This is the foot of a six-axis robot arm; it joins the first joint to a pedestal. Heights are from the pedestal, angles from the cable socket, clockwise as seen from above.

- Pedestal: 250 mm square, four M10 on Ø185 at 45°, two 8 mm dowels on Ø185 at 90°.
- First joint: its Ø145.9 flange, 9 mm thick, lies at height 66. Twelve M6 screws on Ø131, the first at 20°, hold it, with 9.4 mm of thread below the flange. A radial M4 screw at 90° locks its angle 3.8 mm above that face.
- A rubber seam band wipes the end of a Ø152 neck at height 75.
- M23 socket: axis at height 36, Ø21.6 body, 33 mm square flange, four M3 on a 26 mm square.
- A cable clip inside takes one M4 screw from below, 53 mm from the axis, at 45° and height 41.
- The underside must open for wiring and close to IP54.
- Peak moment 459 N m.
- 1,000 a year.

The base needs a wide foot, a round neck and a hollow middle, all open from below. That suits gravity die casting in A356, with the mating faces machined.

The foot is Ø220 and 12 mm thick, which leaves 17.5 mm from the M10 centres to the edge. At 459 N m, two bolts 131 mm from the other pair carry 1.75 kN each.

The core draws downward with 4° of draft. The bore narrows from Ø125 to about Ø116, so the wall is thickest under the port, where the twelve M6 threads need it. About 3.5 mm of metal remains between them and the bore.

A flat 72.5 mm from the axis seats the square socket flange. The clip's boss hangs on the inner wall and widens upward, so that it draws with the core. Underneath, a 4 mm recess takes a cover with eight M3 screws and an O-ring step inside them.

The part in CadQuery (millimetres):

```python
"""Base. Its underside is at z = 0; the cable socket is on the -x side, while the program counts angles counterclockwise from +x, and the port's from +y."""

import math
import cadquery as cq

SHOULDER_HEIGHT, SHOULDER_OFFSET = 163, 197
LEAD = 0.4  # lead-in chamfer
PITCH = {3: 0.5, 4: 0.7, 6: 1}
SUNK_HEAD = 2.24  # ISO 10642, in diameters

# Large coupling
NECK, FLANGE, THICK, GAP = 76, 73, 9, 8
PORT_CIRCLE, PORT_M, PORT_N, PORT_TWIST = 65.5, 6, 12, 10
PORT_SCREW, PORT_WASHER = 20, 1.6
LOCK_M, LOCK_Z = 4, 3.8

SHELL_PORT = 109
OUT = SHOULDER_OFFSET - SHELL_PORT - GAP  # output end to port axis

FOOT, FOOT_THICK, FOOT_CIRCLE, FOOT_HOLE, FOOT_DOWEL = 110, 12, 92.5, 11, 8
BASE_TOP = SHOULDER_HEIGHT - OUT - GAP
BASE_BORE = 62.5
BASE_DRAFT = 4
COVER = 76
COVER_SINK = 4
COVER_CIRCLE = 71
COVER_SEAL, COVER_SCREWS = (128, 1.5), 8
BOSS_ANGLE, BOSS_CIRCLE, BOSS_Z, BOSS_WIDTH = 135, 53, 41, 12  # hangs on the base's wall
SOCKET_Z, SOCKET_FLAT, SOCKET_FLAT_SPAN, SOCKET_HOLE, SOCKET_PITCH = 36, 72.5, (15, 62), 22, 26


def polar(r, degrees):
    return (r * math.cos(math.radians(degrees)), r * math.sin(math.radians(degrees)))


def circle(r, count, start=0):
    return [polar(r, start + k * 360 / count) for k in range(count)]


def slope(degrees):
    return math.tan(math.radians(degrees))


def above(z):
    return cq.Plane((0, 0, z), (1, 0, 0), (0, 0, 1))


def below(z):
    return cq.Plane((0, 0, z), (1, 0, 0), (0, 0, -1))


def on(body, plane, at):
    """Points on a plane whose z points out of the metal."""
    return body.copyWorkplane(cq.Workplane(plane)).pushPoints(at)


def tapped(body, plane, at, m, depth):
    """Blind threads, each with its deeper tap drill."""
    return on(body, plane, at).cboreHole(m - PITCH[m], m, depth, depth + 2 * PITCH[m])


CENTRE = [(0, 0)]
FACE_Z = BASE_TOP - THICK
BASE_FACE = cq.Plane((0, 0, FACE_Z), (0, 1, 0), (0, 0, 1))
LOCK_FACE = cq.Plane((0, NECK, FACE_Z + LOCK_Z), (-1, 0, 0), (0, 1, 0))
SOCKET_FACE = cq.Plane((-SOCKET_FLAT, 0, SOCKET_Z), (0, -1, 0), (-1, 0, 0))

bore, cord = COVER_SEAL
groove_r, groove_z = bore / 2 + cord, COVER_SINK + 0.8 * cord
outside = [
    (FOOT - 0.5, 0),
    (FOOT, 0.5),
    (FOOT, FOOT_THICK - 1),
    (FOOT - 1, FOOT_THICK),
    (NECK + 1.5, FOOT_THICK),
    (NECK, FOOT_THICK + 1.5),
    (NECK, BASE_TOP),
]
inside = [
    (FLANGE + LEAD, BASE_TOP),
    (FLANGE, BASE_TOP - LEAD),
    (FLANGE, FACE_Z),
    (BASE_BORE - (FACE_Z - COVER_SINK) * slope(BASE_DRAFT), FACE_Z),
    (BASE_BORE - 0.8 * cord * slope(BASE_DRAFT), groove_z),
    (groove_r, groove_z),
    (groove_r, COVER_SINK),
    (COVER, COVER_SINK),
    (COVER, LEAD),
    (COVER + LEAD, 0),
]
base = cq.Workplane("XZ").polyline(outside + inside).close().revolve(360, (0, 0), (0, 1))

# Clamp boss, rounded where it meets the bore
boss = (
    cq.Workplane("XY", origin=(*polar(BOSS_CIRCLE + BOSS_WIDTH / 2, BOSS_ANGLE), BOSS_Z))
    .slot2D(2 * BOSS_WIDTH, BOSS_WIDTH, BOSS_ANGLE)
    .extrude(FACE_Z - BOSS_Z, taper=-2)
)


def at_boss_root(edge):
    c = edge.Center()
    return BOSS_Z - 1 < c.z < FACE_Z - 1 and BOSS_CIRCLE + 5 < math.hypot(c.x, c.y) < BASE_BORE


base = base.union(boss).edges().filter(at_boss_root).fillet(2)

# Flat for the cable socket
low, high = SOCKET_FLAT_SPAN
base = base.cut(
    cq.Workplane("XY", origin=(-NECK, 0, low))
    .box(2 * (NECK - SOCKET_FLAT), NECK, high - low, centered=(True, True, False))
)

# Coupling screws and lock screw
base = tapped(base, BASE_FACE, circle(PORT_CIRCLE, PORT_N, PORT_TWIST), PORT_M,
              PORT_SCREW - PORT_WASHER - THICK + 2 * PITCH[PORT_M])
base = on(base, LOCK_FACE, CENTRE).cskHole(LOCK_M + 0.2, SUNK_HEAD * LOCK_M, 90, NECK - FLANGE + 0.3)

# M10 mounting bolts and dowels
base = on(base, above(FOOT_THICK), circle(FOOT_CIRCLE, 4, 45)).hole(FOOT_HOLE, FOOT_THICK)
base = on(base, above(FOOT_THICK), circle(FOOT_CIRCLE, 2, 90)).hole(FOOT_DOWEL, FOOT_THICK)

# Cover screws and bus clamp
base = tapped(base, below(COVER_SINK), circle(COVER_CIRCLE, COVER_SCREWS, 180 / COVER_SCREWS), 3, 7.5)
base = tapped(base, below(BOSS_Z), [polar(BOSS_CIRCLE, -BOSS_ANGLE)], 4, 10.5)

# Socket and its screws
base = on(base, SOCKET_FACE, CENTRE).hole(SOCKET_HOLE, SOCKET_FLAT - BASE_BORE + 6)
base = tapped(base, SOCKET_FACE, circle(SOCKET_PITCH / math.sqrt(2), 4, 45), 3, 6.5)

result = base
```
